A small wooden-bodied toy car needs a bar across its belly, front and rear, to carry two wheels on fixed nails. Measure from the body's centre line (y = 0) and the floor of the body's seat (z = 0, positive towards the track).

- Seat: 15.1 mm wide and 4.5 mm deep, running right across the body. The body is 34.6 mm wide at the seat floor and 35 mm just above it.
- The bar must centre itself on the body within 0.2 mm and lie square in the seat.
- Nails: 2.5 mm shank, point at y = ±3.3, axis at z = 3.75, both in line.
- A nail is pushed in lengthways by hand and must stay put while its position is gauged.
- Epoxy filler then locks both nails. It is spread over them and across the bar's middle, 42 mm long and 11 mm wide, and stands 0.3 mm proud of the bar's face.
- Wheel hubs run against the bar's ends at y = ±25.5.
- Each wheel pushes its nail towards the seat with up to 75 N, at up to 30.1 mm from the centre line.
- Nothing beyond z = 10, to clear the track's guide strip.
- Indoor use; 40,000 a year.

The wheels bend the bar's ends up round the body's sides, so the grain must run along the bar. Planed pine strip, sawn to 51 mm and routed on both faces, does this cheaply.

The bar is 15 mm wide, for 0.1 mm of play in the seat, and 6.5 mm thick. A housing in its back, 35.2 mm long and 1 mm deep, drops over the body's sides and centres it.

Each nail lies in an open groove 2.4 mm wide, so the flanks grip the 2.5 mm shank. The groove is 3 mm deep, which sinks the nail 0.5 mm below the face, and it stops at the nail's point. The grip serves only for gauging: the wheel's push tends to lever the point out of the open groove, and the filler over the nail holds it down. 

A shallow round notch crosses the middle and leaves 4 mm of wood, the weakest section. With the body's push spread evenly over the seat, 75 × (30.1 − 8.7) = 1,605 N·mm on 15 × 4² / 6 = 40 mm³ gives 40 MPa, against roughly 60 MPa for clear pine.

The model, in CadQuery:

```python
"""Crossbar. Here z = 0 is the back of the bar's ends; the seat's floor, the brief's z = 0, is at z = 1."""

import cadquery as cq

WIDTH = 35
BAR_L, BAR_W, BAR_T = 51, 15, 6.5
HOUSING_L, HOUSING_DEPTH = WIDTH + 0.2, 1
NOTCH_R, NOTCH_DEPTH = 3, 1.5
NAIL_D = 2.5
NAIL_L = 30
GROOVE_W, GROOVE_DEPTH, GROOVE_R = NAIL_D - 0.1, 3, 1
END_PLAY = 0.8  # checked with a feeler at the hub as the nail goes home
HUB_L = 7
HEAD_Y = BAR_L / 2 + END_PLAY + HUB_L
POINT_Y = HEAD_Y - NAIL_L
ON_BASE = (True, True, False)


def groove_room():
    """The room that the cutter leaves for one nail."""
    return (
        cq.Workplane("XY", origin=(0, POINT_Y, BAR_T - GROOVE_DEPTH))
        .box(GROOVE_W, NAIL_L, BAR_T, centered=(True, False, False))
        .edges()
        .fillet(GROOVE_R)
    )


housing = cq.Workplane("XY").box(BAR_W, HOUSING_L, HOUSING_DEPTH, centered=ON_BASE)
groove = groove_room()
notch = (
    cq.Workplane("YZ")
    .center(0, BAR_T - NOTCH_DEPTH + NOTCH_R)
    .circle(NOTCH_R)
    .extrude(BAR_W / 2, both=True)
)

bar = (
    cq.Workplane("XY")
    .box(BAR_W, BAR_L, BAR_T, centered=ON_BASE)
    .cut(housing)
    .cut(groove)
    .cut(groove.rotate((0, 0, 0), (0, 0, 1), 180))
    .cut(notch)
)

result = bar
```
